Housing for the foot of a lifting cylinder. The foot's shoe runs in a plastic seat, and this part holds the seat. One design for all four corners of a platform, so 400 a year.

From the centre of its base, z up: it stands on a steel plate drilled for two M5 screws at x = ±30. They pass up through it into a keeper, a disc Ø69.8 x 4 that lies on the seat and is drawn down onto it.

Three corners have a fixed seat, 50 x 49 and 30 high, reaching from y = -32 to +17, corners R14.5. The fourth has a sliding seat, 50 x 30 and 0.15 lower, so that the keeper leaves it free to move in y over that same length. It has a rib underneath, 18 wide and 2 high, and must not fit turned by 90°. In plan the fixed seat is made 0.05 under these sizes, and the sliding seat and its rib 0.15 under.

The seat carries 1,960 N down and 950 N sideways at z = 30. Screw heads stand outside Ø86, and the tilting foot needs the room above z = 42.5.

One pocket serves both seats if it has the fixed seat's size: 50 x 49, R14.5 corners, 30 deep. The sliding seat then has its travel in y, and because it is wider than 49 it can't go in turned. A groove 18 wide and 2.5 deep guides its rib and leaves 0.5 under it.

The outside is Ø76 x 42. The pocket's far corners come to 34.9 from the axis, so the wall there is 3.1. The floor is 4 thick, and 1.5 under the groove, which is enough because the steel plate backs it. A recess Ø70 x 8 at the top takes the keeper and stands 4 above it as a rim.

Two Ø5.5 holes run right through. The round shape is turned from 6061 bar, then pocketed, grooved and drilled on the mill and anodised, with the working faces masked.

CAD program (OpenSCAD, mm):

```openscad
// Cup.

$fn = 96;

CLEAR_5 = 5.5;
LEAD_IN = 0.5;
CUP_D = 76;
CUP_H = 42;
CUP_RIM = 3;
CUP_RECESS = 8;
CUP_FLOOR = 4;
CUP_HOLES = 60;
SEAT_W = 50;
SEAT_L = 30;
SEAT_R = 14.5;
SEAT_TRAVEL = [-17, 2];
RIB_W = 18;
RIB_H = 2;
SEAT_H = CUP_H - CUP_RECESS - CUP_FLOOR;
eps = 0.01;

CUP_SCREWS = [0, 180];

// Plan of a seat, drawn out along y by its travel each way.
module seat_outline(travel = [0, 0]) {
    hull()
        for (x = [-1, 1] * (SEAT_W / 2 - SEAT_R),
             y = [travel[0] - SEAT_L / 2 + SEAT_R, travel[1] + SEAT_L / 2 - SEAT_R])
            translate([x, y]) circle(r = SEAT_R);
}

module rib_plan(travel = [0, 0]) {
    hull()
        for (y = [travel[0] - (SEAT_L - RIB_W) / 2, travel[1] + (SEAT_L - RIB_W) / 2])
            translate([0, y]) circle(d = RIB_W);
}

// Half the section of a round piece, as [radius, z].
CUP_OUTSIDE = [[CUP_D / 2, 0], [CUP_D / 2, CUP_H - 1], [CUP_D / 2 - 1, CUP_H]];
CUP_INSIDE = [[CUP_D / 2 - CUP_RIM, CUP_H], [CUP_D / 2 - CUP_RIM, CUP_H - CUP_RECESS]];

module cup() {
    difference() {
        rotate_extrude($fn = 192)
            polygon(concat([[0, 0]], CUP_OUTSIDE, CUP_INSIDE, [[0, CUP_H - CUP_RECESS]]));

        translate([0, 0, CUP_FLOOR])
            linear_extrude(SEAT_H + eps) seat_outline(SEAT_TRAVEL);

        translate([0, 0, CUP_FLOOR - RIB_H - LEAD_IN])
            linear_extrude(RIB_H + LEAD_IN + eps) rib_plan(SEAT_TRAVEL);

        for (a = CUP_SCREWS)
            rotate([0, 0, a])
                translate([CUP_HOLES / 2, 0, -eps])
                    cylinder(d = CLEAR_5, h = CUP_H + 2 * eps);
    }
}

cup();
```
